A resolver on the back of a motor has to be turned to its zero and then held there. Two equal pieces, one above and one below, do the holding; we need 6,000 a year.

The rear plate's face is zero. The resolver's case is 52 mm across, with a groove 49 mm in diameter from 0.2 to 2.2 mm behind that face. The flange in front of the groove sits in a register in the plate. The plate has M3 threads on a 64 mm circle at 45, 135, 225 and 315°. A power lead leaves the plate 31 mm from the axis at 193°, with a grommet 9.6 mm across. The plate's top and bottom edges are at least 39.5 mm from the axis. The pieces go on after the resolver is in place. The load is small: the case's drag and vibration.

The case can't pass through a closed ring once it is seated, so each piece is an arc that slides into the groove from the side. It is 1.5 mm thick, for a 2 mm groove, and its inner edge of 49.5 mm diameter reaches 1.25 mm under the case's rim.

The groove starts 0.2 mm behind the plate, so the clamp meets the resolver's flange before it meets the plate, and the screws' pull goes into the flange. With the screws loose, the case still turns.

Each arc spans 110°. That takes in two screws with material beyond them, and leaves the sides open for the power lead. The outside of 72 mm stays within the plate. Holes are 3.4 mm and corners are rounded by 1.5 mm.

It is laser-cut from S355 and zinc-plated; one shape serves above and below.

The part in CadQuery (millimetres):

```python
"""Resolver clamp. Half of the split ring that enters the groove of the resolver's case.

z = 0 is the face that bears on the resolver's flange, 0.2 mm behind the rear plate's face; Z points to the rear.
"""

import math
import cadquery as cq

RESOLVER_GROOVE_D = 49
CLAMP_T, CLAMP_D, CLAMP_CIRCLE, CLAMP_SPAN, CLAMP_ANGLES = 1.5, 72, 64, 110, (45, 135, 225, 315)
M3_CLEAR = 3.4


def polar(r, angle):
    return r * math.cos(math.radians(angle)), r * math.sin(math.radians(angle))


def on_circle(d, angles):
    return [polar(d / 2, a) for a in angles]


CLAMP_HOLES = on_circle(CLAMP_CIRCLE, CLAMP_ANGLES)

r_outer = CLAMP_D / 2
r_inner = RESOLVER_GROOVE_D / 2 + 0.25
start, end = 90 - CLAMP_SPAN / 2, 90 + CLAMP_SPAN / 2

result = (
    cq.Workplane("XY")
    .moveTo(*polar(r_inner, start))
    .lineTo(*polar(r_outer, start))
    .threePointArc((0, r_outer), polar(r_outer, end))
    .lineTo(*polar(r_inner, end))
    .threePointArc((0, r_inner), polar(r_inner, start))
    .close()
    .extrude(CLAMP_T)
    .edges("|Z")
    .fillet(1.5)
    .faces(">Z")
    .workplane(origin=(0, 0, 0))
    .pushPoints(CLAMP_HOLES[:2])
    .hole(M3_CLEAR)
)
```
